The clinic saws a child's prosthetic forearm to length and then needs something in its end to screw the hand to. That is your part, 800 a year.

The forearm is a plastic tube, about 38 mm outside. Its bore is 34.2 mm or a little wider, with three ribs at 34.3. You are glued in there, at a bench, by hand, and may need some fitting.

You carry a brass nut: 15.9 mm body, 14 long, with a flange of 20 by 2 at its inner end. Its nose stands 0.8 mm out of your front and centres a cork friction ring, 30 by 16.2, glued on you. The hand's cup, 30.6 mm inside and 34 outside, comes over that ring. If the hand is turned in too far, the cup's rim must meet a firm shoulder 0.5 mm further on; in normal use the rim stands 2 mm behind your front face.

The pull on the hand is 100 N. Sweat reaches the ends.

Bench fitting suggests wood: beech can be sanded to the bore, takes glue well and is light. It turns from dowel in one chucking, and varnish on the ends keeps sweat out while the glue faces, with the front face under the cork, stay bare.

A 34 mm plug, 20 long, goes into the tube. The pull puts only 100 / (π × 34 × 20) = 0.05 MPa on the glue. Two shallow grooves hold a ring of it, and a 1 mm chamfer helps the plug in.

A collar of 37 by 3 mm rests on the sawn face and sets the depth. In front of it a 30 mm nose, 2.5 high, carries the cork into the cup. The collar's front is then the shoulder that the cup's rim meets after 0.5 mm.

The nut goes in from behind, through a 20.5 counterbore, so the pull draws its flange against solid wood: 100 N on 113 mm², or 0.9 MPa. It can't come out forward even if its glue fails.

The part in CadQuery (millimetres):

```python
"""Wrist adapter. Plug for the forearm's 34 mm wrist connection, with a nose, a collar and glue grooves; the hand's side is z = 0."""

import cadquery as cq

ADAPTER_D = 34  # wrist connection 34 mm; the bore has 0.2 of glue gap at its mouth, and more with its draft
WRIST_SPRING_D = 30
WRIST_RING_D = WRIST_SPRING_D
ADAPTER_NOSE_H = 2.5  # carries the friction ring into the hand's cup
ADAPTER_PLUG_L, ADAPTER_COLLAR_D, ADAPTER_COLLAR_T, ADAPTER_BORE, ADAPTER_CHAMFER = 20, 37, 3, 16, 1  # the collar rests on the forearm's cut face
ADAPTER_L = ADAPTER_NOSE_H + ADAPTER_COLLAR_T + ADAPTER_PLUG_L
ADAPTER_GROOVES, ADAPTER_GROOVE_W, ADAPTER_GROOVE_DEPTH = (11.5, 18.5), 2, 0.6
NUT_L = 14
NUT_FLANGE_D = 20
NUT_FLANGE_T = 2
NUT_PROUD = 0.8
NUT_SEAT_D, NUT_SEAT_DEPTH = NUT_FLANGE_D + 0.5, ADAPTER_L + NUT_PROUD - NUT_L + NUT_FLANGE_T

grooves = (
    cq.Workplane("XZ")
    .pushPoints([(ADAPTER_D / 2, z) for z in ADAPTER_GROOVES])
    .rect(2 * ADAPTER_GROOVE_DEPTH, ADAPTER_GROOVE_W)
    .revolve(360, (0, 0, 0), (0, 1, 0))
)

adapter = (
    cq.Workplane("XY")
    .circle(WRIST_RING_D / 2)
    .extrude(ADAPTER_NOSE_H)
    .faces(">Z")
    .workplane()
    .circle(ADAPTER_COLLAR_D / 2)
    .extrude(ADAPTER_COLLAR_T)
    .faces(">Z")
    .workplane()
    .circle(ADAPTER_D / 2)
    .extrude(ADAPTER_PLUG_L)
    .faces(">Z")
    .edges()
    .chamfer(ADAPTER_CHAMFER)
    .cut(grooves)
    .faces(">Z")
    .workplane()
    .cboreHole(ADAPTER_BORE, NUT_SEAT_D, NUT_SEAT_DEPTH)
)

result = adapter
```
